Pellets fall from a hopper and must arrive at the side of an extruder's feed block. This part leads them there. Positions count from the centre of the upper socket's floor.

- Upper end: upright, in a Ø40.2 socket 20 deep under the hopper's funnel, whose throat is Ø36. Just below, it passes a Ø41 hole in a 30 mm shelf.
- Lower end: centred 67.6 sideways and 322.4 down, in a Ø40.2 socket 14 deep that slopes at 40° to the horizontal. A Ø34 hole leads on from there.
- Pellets start to slide at 25°. They must not bridge or catch.
- The block is water-cooled, so damp can settle on the part.
- It is held by its two sockets alone.
- 300 a year.

The two sockets ask for one upright leg and one at 40°, so a single tube with one 50° bend does it, with no joint for pellets to catch on. The lower leg is 15° steeper than the angle at which pellets start to slide.

The tube is Ø40 with a 3 mm wall. Its bore of 34 matches the hole in the feed block. A 2 mm wall would leave a 1 mm step there, which faces the flow and catches pellets: at 40° a round one of 3 mm rolls over no more than 1.5 × (1 − cos 40°) = 0.35 mm. The socket's play shifts the tube by 0.1 mm at most, which such a pellet rolls over. The inner edge of the upper end has a 1 mm chamfer, which leads in from the throat's 36, so there is no ledge at the top.

The bend has a radius of 70 on the centre line, 1.75 diameters. It leaves 232 mm straight above, which passes the shelf's hole, and 56 below, of which 14 sit in the feed block's socket. The sockets' floors lie 322.4 apart in height. A tube with an upper leg of 233 would touch both, which leaves nothing for the tolerance of a bent tube: one that comes out 0.5 mm long keeps the feed block from seating. So the tube stands on the lower floor and ends 1 mm short of the upper one, 321.4 above its lower end; a 3 mm pellet can't enter the gap.

Stainless 304 needs no paint that could wear off into the pellets, and damp from the cooled block does not rust it.

CAD program (CadQuery, mm):

```python
"""Chute. z runs up the extruder screw's axis; the centre of the chute's upper end lies at x = 0, y = 135, z = -54."""

import math
import cadquery as cq


def polar(r, angle):
    return r * math.cos(math.radians(angle)), r * math.sin(math.radians(angle))


HOPPER_AT = (303, 135)
SHELF_TOP = -73
CHUTE_D = 40
INLET_Z, INLET_ANGLE, INLET_OUT, CHUTE_SOCKET, CHUTE_WALL, CHUTE_BEND = -432, 40, 102, 14, 3, 70  # pellets slide from 25 degrees
CHUTE_TOP, CHUTE_CORNER_Z = SHELF_TOP + 20, INLET_Z + HOPPER_AT[1] * math.tan(math.radians(INLET_ANGLE))
CHUTE_GAP, CHUTE_LEAD = 1, 1  # from the upper end to its socket's floor, which lies at CHUTE_TOP; and the chamfer that leads in from the throat


def make_chute():
    y, top = HOPPER_AT[1], CHUTE_TOP - CHUTE_GAP
    tangent = CHUTE_BEND * math.tan(math.radians((90 - INLET_ANGLE) / 2))  # from the corner to either end of the bend
    bend_y, bend_z = polar(tangent, INLET_ANGLE)
    end_y, end_z = polar(INLET_OUT - CHUTE_SOCKET, INLET_ANGLE)
    line = (
        cq.Workplane("YZ")
        .moveTo(y, top)
        .lineTo(y, CHUTE_CORNER_Z + tangent)
        .tangentArcPoint((y - bend_y, CHUTE_CORNER_Z - bend_z), relative=False)
        .lineTo(end_y, INLET_Z + end_z)
    )
    return (
        cq.Workplane("XY", origin=(0, y, top))
        .circle(CHUTE_D / 2)
        .circle(CHUTE_D / 2 - CHUTE_WALL)
        .sweep(line)
        .faces(">Z")
        .edges(cq.selectors.RadiusNthSelector(0))
        .chamfer(CHUTE_LEAD)
    )


result = make_chute()
```
